This piece hangs the syringe bar from the vertical slide of a dispensing robot; we need 300 a year. Heights are from the bar's screw line, in its normal place. The slide has M5 threads at heights 62 and 96, 47 mm either side of the centreline, with a 4 mm dowel on each side at 79. The bar is 30 mm high, reaching 17 mm below the line and 13 mm above, and has M5 clearance holes 15.5 mm either side, on the line and 12 mm below it. Some customers glue flat work, so the needles must also go at least 30 and 60 mm lower, without new parts. Up to 60 N hangs on the bar, 77 mm in front of the plate.

Lower settings without extra parts suggest more holes in the same plate. I repeat the slide's screw rows upwards at their own 34 mm pitch: four rows, of which two are used. Moving up one or two rows hangs the needles 34 or 68 mm lower. The dowel holes repeat at the same pitch, so each setting is square.

The plate is 6061-T6 flat bar, 110 x 196 x 8 mm, milled in two set-ups. The M5 heads are sunk 5.2 mm, so they are out of the way.

The load gives 60 x 0.077 = 4.6 N m. At the lowest screw row that is about 5 MPa. The plate tilts a little over the 62 mm down to the bar, and the needles sink about 0.07 mm at full load, or twice that in the lowest setting. This stays constant while it works.

The bar gets M5 threads on and below its line. More threads of the same size lie above.

CAD program (CadQuery, mm):

```python
"""Z plate. Hung by its spare counterbores, it brings the needles 34 or 68 lower, for work that lies flat on the table."""

import cadquery as cq

CLEAR = {3: 3.4, 4: 4.5, 5: 5.5, 6: 6.6, 8: 9}
COUNTERBORE = {3: 6, 4: 8, 5: 9.5, 6: 11}
SUNK = {3: 3, 4: 4.5, 5: 5.2}  # usual depth of a counterbore
LEAD_IN = 0.5
SLIP = 0.02
DOWEL_D = 4
DOWEL_OUT = 5
PLATE_W, PLATE_T, PLATE_EDGES = 110, 8, (-17, 179)
PLATE_SCREW_X, PLATE_SCREWS_Z = 47, [62 + 34 * k for k in range(4)]
PLATE_DOWELS_Z = [(a + b) / 2 for a, b in zip(PLATE_SCREWS_Z, PLATE_SCREWS_Z[1:])]
BAR_SCREW_X, PLATE_HOLES_Z = 15.5, (-12, 0, 14, 33, 46)

front = cq.Workplane("XZ", origin=(0, -PLATE_T, 0))
back = cq.Workplane("ZX")  # local x is Z, local y is X

screws = [(s * PLATE_SCREW_X, z) for s in (-1, 1) for z in PLATE_SCREWS_Z]
spots = [(s * BAR_SCREW_X, z) for s in (-1, 1) for z in PLATE_HOLES_Z] + [(s * 30.5, PLATE_SCREWS_Z[0]) for s in (-1, 1)]
dowels = [(z, s * PLATE_SCREW_X) for s in (-1, 1) for z in PLATE_DOWELS_Z]

result = (
    cq.Workplane(origin=(0, -PLATE_T, PLATE_EDGES[0]))
    .box(PLATE_W, PLATE_T, PLATE_EDGES[1] - PLATE_EDGES[0], centered=(True, False, False))
    .copyWorkplane(front)
    .pushPoints(screws)
    .cboreHole(CLEAR[5], COUNTERBORE[5], SUNK[5])
    .copyWorkplane(front)
    .pushPoints(spots)
    .hole(5)
    .copyWorkplane(back)
    .pushPoints(dowels)
    .cskHole(DOWEL_D + SLIP, DOWEL_D + SLIP + 2 * LEAD_IN, 90, depth=DOWEL_OUT + 0.7)
)
```
